The rim joins a robot car's tyre to its drive, under 40 N of wheel load and 0.6 N m in a stall, on classroom floors. Taking z outward from the wheel's middle plane, the drive ends at z 4 in a hexagon 12 mm across flats and 7 mm long, tapped M4 for a 10 mm button-head screw that may enter 7 mm. The rubber tyre is 65 mm across and 25 mm wide, with beads of 49.6 mm bore that lie from 8.2 to 11.2 mm each side of the middle and lips of 52.2 mm bore outside them, and a foam ring 15 mm wide with a 48 mm bore fills the space between the beads; 10,000 rims go out a year.

An ABS moulding gives the hexagon, spokes and bead grooves in one shot, tough enough for knocks. Cavity and core meet at z 4, behind the spokes, so the barrel's bore opens by 1° each way from there. The bead grooves are undercuts, so two slides form them.

Each groove is 49.8 mm across and 2.5 mm wide, which stretches the bead by 0.2 mm and squeezes its 3 mm width by 0.5 mm. That wedging holds the tyre without glue. A 52 mm flange and a 51.6 mm ridge form the groove's sides.

Five split spokes, each a U of two 2 mm ribs, keep the sections close to the barrel's wall of 1.3 to 1.6 mm, so it cools evenly. They dish inward by 2.8 mm toward the hub. The hexagon socket is 12.15 mm across flats and 5.5 mm deep. The screw clamps a 3 mm web against the drive's end.

The part in CadQuery (millimetres):

```python
"""Rim."""

import math
import cadquery as cq

WHEEL_W = 25
CLEARANCE = {2.5: 2.9, 3: 3.4, 4: 4.5}
M4 = 4
FLANGE_D, FLANGE_T, BARREL_BORE = 52, 1.3, 46.6
BARREL_D, BEAD_W, RIDGE_D, RIDGE_W, RIM_ROOT_R = 49.8, 2.5, 51.6, 1.2, 0.4
SPOKES, SPOKE_W, SPOKE_SPREAD, SPOKE_TIP, SPOKE_KNEE, SPOKE_TIP_R, SPOKE_KNEE_R = 5, 2, 8, 3.4, 11, 2, 6
SPOKE_TOP, SPOKE_DISH = 12, 2.8
HUB_D, HUB_Z, HUB_WEB, SOCKET_AF, SOCKET_DEPTH = 17.4, 4, 3, 12.15, 5.5
MOULD_DRAFT = 1


def tan(angle):
    return math.tan(math.radians(angle))


def outline(plane, corners):
    """Draws the closed wire through corners (u, v) or (u, v, radius); the first corner is sharp."""
    points = [cq.Vector(c[0], c[1]) for c in corners]
    path = plane.moveTo(points[0].x, points[0].y)
    for k, (corner, p) in enumerate(zip(corners[1:], points[1:]), 1):
        if len(corner) == 2:
            path = path.lineTo(p.x, p.y)
            continue
        back, on = (points[k - 1] - p).normalized(), (points[(k + 1) % len(points)] - p).normalized()
        half = back.getAngle(on) / 2
        start, end = p + back * (corner[2] / math.tan(half)), p + on * (corner[2] / math.tan(half))
        middle = p + (back + on).normalized() * (corner[2] * (1 / math.sin(half) - 1))
        path = path.lineTo(start.x, start.y).threePointArc((middle.x, middle.y), (end.x, end.y))
    return path.close()


def turned(corners):
    """Revolves the section through corners (r, z) or (r, z, radius) about the upright axis."""
    return outline(cq.Workplane("XZ"), corners).revolve(360, (0, 0, 0), (0, 1, 0))


def underside(corners, thickness):
    """The other face of a sheet whose top runs outward through corners."""
    points, other = [cq.Vector(c[0], c[1]) for c in corners], []
    ways = [(b - a).normalized() for a, b in zip(points, points[1:])]
    for corner, p, a, b in zip(corners, points, ways[:1] + ways, ways + ways[-1:]):
        q = p + cq.Vector(a.y + b.y, -a.x - b.x) * (thickness / (1 + a.dot(b)))
        other.append((q.x, q.y, *(r + math.copysign(thickness, a.cross(b).z) for r in corner[2:])))
    return other


def both_sides(corners):
    """A half section (r, z) closed by its mirror image in z = 0."""
    return list(corners) + [(c[0], -c[1], *c[2:]) for c in reversed(corners) if c[1]]


BEAD_Z = WHEEL_W / 2 - FLANGE_T


def barrel_bore(z):
    return BARREL_BORE / 2 + abs(z - HUB_Z) * tan(MOULD_DRAFT)


def spoke_corners(width):
    """One split spoke along +x: a U that opens toward the barrel."""
    end, half = BARREL_BORE / 2 + 0.6, SPOKE_SPREAD / 2
    middle = [(end, half), (SPOKE_KNEE, half, SPOKE_KNEE_R), (SPOKE_TIP, 0, SPOKE_TIP_R), (SPOKE_KNEE, -half, SPOKE_KNEE_R), (end, -half)]
    return underside(middle, width / 2) + underside(middle[::-1], width / 2)


edge, barrel, flange, ridge, inner = WHEEL_W / 2, BARREL_D / 2, FLANGE_D / 2, RIDGE_D / 2, BEAD_Z - BEAD_W
hub, seat, mouth = HUB_D / 2, HUB_Z + HUB_WEB, HUB_Z - SOCKET_DEPTH

spoke = outline(cq.Workplane("XY", origin=(0, 0, HUB_Z)), spoke_corners(SPOKE_W))
spoke = outline(spoke.workplane(offset=edge - HUB_Z), spoke_corners(SPOKE_W - 2 * (edge - HUB_Z) * tan(MOULD_DRAFT))).loft(ruled=True)
rim = spoke
for k in range(1, SPOKES):
    rim = rim.union(spoke.rotate((0, 0, 0), (0, 0, 1), 360 * k / SPOKES))
rim = rim.cut(turned([(0, SPOKE_TOP - SPOKE_DISH), (SPOKE_TIP, SPOKE_TOP - SPOKE_DISH), (BARREL_BORE / 2, SPOKE_TOP), (flange, SPOKE_TOP), (flange, WHEEL_W), (0, WHEEL_W)]))

beads = both_sides([(flange, edge, 0.4), (flange, BEAD_Z), (barrel, BEAD_Z, RIM_ROOT_R), (barrel, inner, RIM_ROOT_R), (ridge, inner),
                    (ridge, inner - RIDGE_W), (barrel, inner - RIDGE_W, RIM_ROOT_R)])
rim = rim.union(turned([(barrel_bore(-edge), -edge), (barrel_bore(HUB_Z), HUB_Z), (barrel_bore(edge), edge, 0.4), *beads]))
rim = rim.union(turned([(0, mouth), (hub - SOCKET_DEPTH * tan(MOULD_DRAFT), mouth), (hub, HUB_Z), (hub - HUB_WEB * tan(MOULD_DRAFT), seat), (0, seat)]))

# 12 mm hexagon of model-car wheels
across_corners = 1 / math.cos(math.radians(30))
socket = (
    cq.Workplane("XY", origin=(0, 0, mouth))
    .polygon(6, (SOCKET_AF + 2 * SOCKET_DEPTH * tan(MOULD_DRAFT / 2)) * across_corners)
    .workplane(offset=SOCKET_DEPTH)
    .polygon(6, SOCKET_AF * across_corners)
    .loft(ruled=True)
)
rim = rim.cut(socket)
rim = rim.cut(turned([(0, mouth), (SOCKET_AF / 2 + 0.6, mouth), (SOCKET_AF / 2 - 0.4, mouth + 1), (0, mouth + 1)]))
rim = rim.cut(cq.Workplane("XY").circle(CLEARANCE[M4] / 2).extrude(WHEEL_W, both=True))

result = rim
```
